Five ribs hold the shape of each tail panel on a drone and tie its two 1 mm skins together. The panel has a constant 235 mm chord and a symmetrical section, about 23 mm thick at most. Measured back from the leading edge, a 12 mm spar passes at 56 mm and a 6 mm locating pin at 140 mm; both are swept 4.5 degrees from square to the rib. Seam strips fill the first 12 mm, and a cross web begins at 163.8 mm. A servo lead with its connector must pass between spar and pin. The servo's aluminium frame, 3 mm thick and 72 mm long, is bonded between the second and third ribs from the root. Stalled, the servo loads its pushrod with 1.1 N m / 18 mm = 61 N, 60 mm from the second rib and 16 mm from the third. The panel carries about 40 N of air load, outdoors. With two panels an aircraft, 1,500 ribs are needed a year.

The chord is constant, so one rib can serve every station. At 1,500 a year that means one laser program and no sorting, even though only the end ribs use the pin's hole. The material is 3 mm plywood, light and stiff for about 8 N of air load a rib, and varnished against damp. The third rib also takes 61 x 60 / 76 = 48 N from the stalled servo. On about 200 mm2 of glue that is 0.24 MPa, and under 0.5 MPa with the frame's tilting moment, which plywood bears.

The outline follows the section 1.2 mm inside the outer surface: 1 mm of skin, the glue, and a little for the sweep across the rib's thickness. It starts 13 mm behind the leading edge, clear of the strips, and ends 0.15 mm short of the web.

The spar crosses at an angle, so its hole is a slot 12.5 mm long and 12.2 mm high. About 4 mm of wood remains above and below it. The pin's slot is 6.5 x 6.2 mm. Between them a 44 x 12 mm slot passes the lead and saves weight.

The part in CadQuery (millimetres):

```python
"""Tail rib: x runs forward along the chord, with the panel's leading edge at x = -466; y = 0 is the chord line, and z = 0 the middle of the plywood."""

import math
import cadquery as cq

GLUE = 0.15  # bond line between a skin and its frame
FIT = 0.1
PLY = 3
SKIN = 1
EDGE = 0.7  # each skin's height at the trailing edge
STRAIGHT, HINGE = 0.7, 0.75  # parts of the chord: where the section runs straight, and the hinge line
WING_NOSE, CHORD, TIP_NOSE, TIP_CHORD = 612, 330, 398, 160
JOINT_Y, HALF_SPAN = 540, 1650
TAIL_NOSE = -466
TAIL_CHORD = 235
TAIL_UP = 0.0475
TAIL_SPAR, TAIL_PIN, TAIL_TUBE, TAIL_PIN_D = 56, 140, (12, 10), 6  # behind the leading edge
TAIL_NOSE_LAP = 12
WEB_AHEAD = 11  # hinge web ahead of the hinge
TAIL_CABLE = 84

OUTER_SPAN = HALF_SPAN - JOINT_Y
HINGE_SWEEP = ((WING_NOSE - TIP_NOSE) - HINGE * (CHORD - TIP_CHORD)) / OUTER_SPAN  # the tail has the same, so that both take one servo frame


def fullness(u):
    """The section's height at u of the chord, as a part of its greatest."""
    if u < 0.3:
        return (0.2969 * math.sqrt(u) - 0.126 * u - 0.3516 * u**2 + 0.2843 * u**3 - 0.1015 * u**4) * 9.997
    return 1 - 2.5 * (u - 0.3) ** 2 if u < STRAIGHT else 2 * (1 - u)


def point(u, inset=0):
    """On the upper surface, or that far under it."""

    def outer(v):
        lift = EDGE * (1 - max(1 - v / STRAIGHT, 0) ** 2)
        return cq.Vector(TAIL_NOSE - v * TAIL_CHORD, TAIL_UP * TAIL_CHORD * fullness(v) + lift)

    run = (outer(u + 1e-5) - outer(u - 1e-5)).normalized() if u else cq.Vector(0, 1)
    p = outer(u) - cq.Vector(run.y, -run.x) * inset
    return p.x, p.y


# What fits between the skins on both faces of the rib, cut off behind at the hinge web
inset = SKIN + GLUE + HINGE_SWEEP * PLY / 2 * 0.4
rib_end = TAIL_NOSE - HINGE * TAIL_CHORD + WEB_AHEAD + PLY / 2 + 0.15
to = (TAIL_NOSE - rib_end) / TAIL_CHORD
upper = [point(to * (k / 18) ** 2, inset) for k in range(19)]
lower = [(x, -y) for x, y in upper[::-1]]
steps = list(range(19))

rib = (
    cq.Workplane("XY")
    .spline(upper, parameters=steps)
    .lineTo(*lower[0])
    .spline(lower[1:], includeCurrent=True, parameters=steps)
    .close()
)
for behind, d in ((TAIL_SPAR, TAIL_TUBE[0]), (TAIL_PIN, TAIL_PIN_D)):
    # the spar runs through at the sweep's angle
    rib = rib.pushPoints([(TAIL_NOSE - behind, 0)]).slot2D(d + 0.5, d + 2 * FIT)
rib = rib.pushPoints([(TAIL_NOSE - TAIL_CABLE - 13, 0)]).slot2D(44, 12).extrude(PLY / 2, both=True)

# for the nose strips
nose = (
    cq.Workplane("XY")
    .box(30, 30, 2 * PLY, centered=(False, True, True))
    .translate((TAIL_NOSE - TAIL_NOSE_LAP - 1, 0, 0))
)

result = rib.cut(nose)
```
